Samples for laser marking lie on this part, which rides on top of an XY stage. Datum: centre of the tabletop's upper face.
- The tabletop is 165 x 165 mm and 14 mm thick, with through M6 threads at x = ±75, y = ±75.
- Samples measure up to 200 x 200 mm, weigh up to 34 kg and must lie flat, with nothing standing above the surface.
- The laser's focus can be set between 9 and 15.5 mm above the tabletop. Thin sheet and samples up to 5 mm thick must both come into focus.
- A cable chain runs along one side, from y = 123 outwards.
- It moves at up to 2 m/s, so mass matters.
- 25 a year.

The focus range fixes the thickness closely. Thin sheet needs the surface at 9 mm or more, and a 5 mm sample needs it at 10.5 mm or less. I take 9.5 mm, which puts samples up to 6 mm in focus.

The outline is 232 x 242 mm. That leaves a margin of at least 16 mm round the largest sample for clamps, and 2 mm to the chain.

Aluminium 6061-T6 tooling plate starts flat and keeps the mass to 23.2 × 24.2 × 0.95 × 2.7 = 1440 g; steel would weigh nearly three times as much on a fast axis. It is milled and anodised dark grey.

Four M6 screws go down into the tabletop's threads. Their counterbores are 6.3 mm deep for 6 mm heads, so each head lies 0.3 mm below the surface. The pull of the tightened screw, about 6 kN, squeezes the 3.2 mm left under the head against the tabletop. Over the ring between the 10 mm head and the 6.6 mm hole, π/4 × (10² − 6.6²) = 44 mm², that is about 135 MPa of pressure, and 6061-T6 yields at about 275, so it is enough. This pull keeps the plate from sliding when the stage brakes; the sample's weight alone would not.

CAD program (build123d, mm):

```python
"""Work plate."""

import math
from dataclasses import dataclass
from build123d import *

CLEARANCE = {2: 2.4, 2.5: 2.9, 3: 3.4, 4: 4.5, 5: 5.5, 6: 6.6}
SEAT = {2.5: 5, 3: 6, 4: 8, 5: 9.5, 6: 11}  # counterbores for ISO 4762 heads
SUNK_HEAD = 2.24  # ISO 10642: head over shank
POINT = 0.5 / math.tan(math.radians(59))  # height of a drill's point over its diameter
UP = (0, 0, 1)
DOWN = (0, 0, -1)
BOTH = (-1, 1)


@dataclass(frozen=True)
class Holes:
    """Like holes that enter a face at spots and run along way."""

    spots: list
    way: tuple
    drill: float
    depth: float
    through: bool = False
    tap: float = 0
    pitch: float = 0
    ream: float = 0
    finished: float = 0  # depth of the thread or of the reamed part
    seat: tuple = ()  # counterbore: diameter, depth
    sink: float = 0  # diameter of a 90 degree countersink


def clear(m, spots, way, length, seat=0, sunk=False):
    return Holes(spots, way, CLEARANCE[m], length, True, seat=(SEAT[m], seat) if seat else (), sink=SUNK_HEAD * m * sunk)


def at_height(spots, z):
    return [(x, y, z) for x, y in spots]


def corners(x, y):
    return [(i * x, j * y) for i in BOTH for j in BOTH]


def facing(spot, way):
    """The place at spot whose z axis looks along way."""
    return Plane(spot, z_dir=way).location


def block(x0, x1, y0, y1, z0, z1, radius=0, mode=Mode.ADD):
    with BuildSketch(Plane.XY.offset(z0), mode=Mode.PRIVATE) as plan:
        with Locations(((x0 + x1) / 2, (y0 + y1) / 2)):
            if radius:
                RectangleRounded(abs(x1 - x0), abs(y1 - y0), radius)
            else:
                Rectangle(abs(x1 - x0), abs(y1 - y0))
    extrude(plan.sketch, amount=z1 - z0, dir=UP, mode=mode)


def turned(points, mode=Mode.ADD):
    """A half section (radius, z) revolved about z."""
    with BuildSketch(Plane.XZ, mode=Mode.PRIVATE) as section:
        Polygon(*points, align=None)
    return revolve(section.sketch, Axis.Z, mode=mode)


def drill(*table):
    for h in table:
        r = (h.tap or h.ream or h.drill) / 2
        side = [(r, 0)]
        if h.seat:
            side = [(h.seat[0] / 2, 0), (h.seat[0] / 2, h.seat[1]), (r, h.seat[1])]
        if h.sink:
            side = [(h.sink / 2, 0), (r, h.sink / 2 - r)]
        if h.through:
            side += [(r, h.depth), (0, h.depth)]
        else:
            side += [(r, h.finished), (h.drill / 2, h.finished)] if h.finished else []
            side += [(h.drill / 2, h.depth), (0, h.depth + POINT * h.drill)]
        with BuildPart(mode=Mode.PRIVATE) as hole:
            turned([(0, 0), *side])
        with Locations(*[facing(spot, h.way) for spot in h.spots]):
            add(hole.part, mode=Mode.SUBTRACT)


GRID = 25
MOUNT = 3 * GRID
PLATE_L, PLATE_W, PLATE_T = 232, 242, 9.5
PLATE_HOLES = clear(6, at_height(corners(MOUNT, MOUNT), PLATE_T), DOWN, PLATE_T, seat=6.3)

with BuildPart() as plate:
    block(-PLATE_L / 2, PLATE_L / 2, -PLATE_W / 2, PLATE_W / 2, 0, PLATE_T)
    drill(PLATE_HOLES)

result = plate.part
```
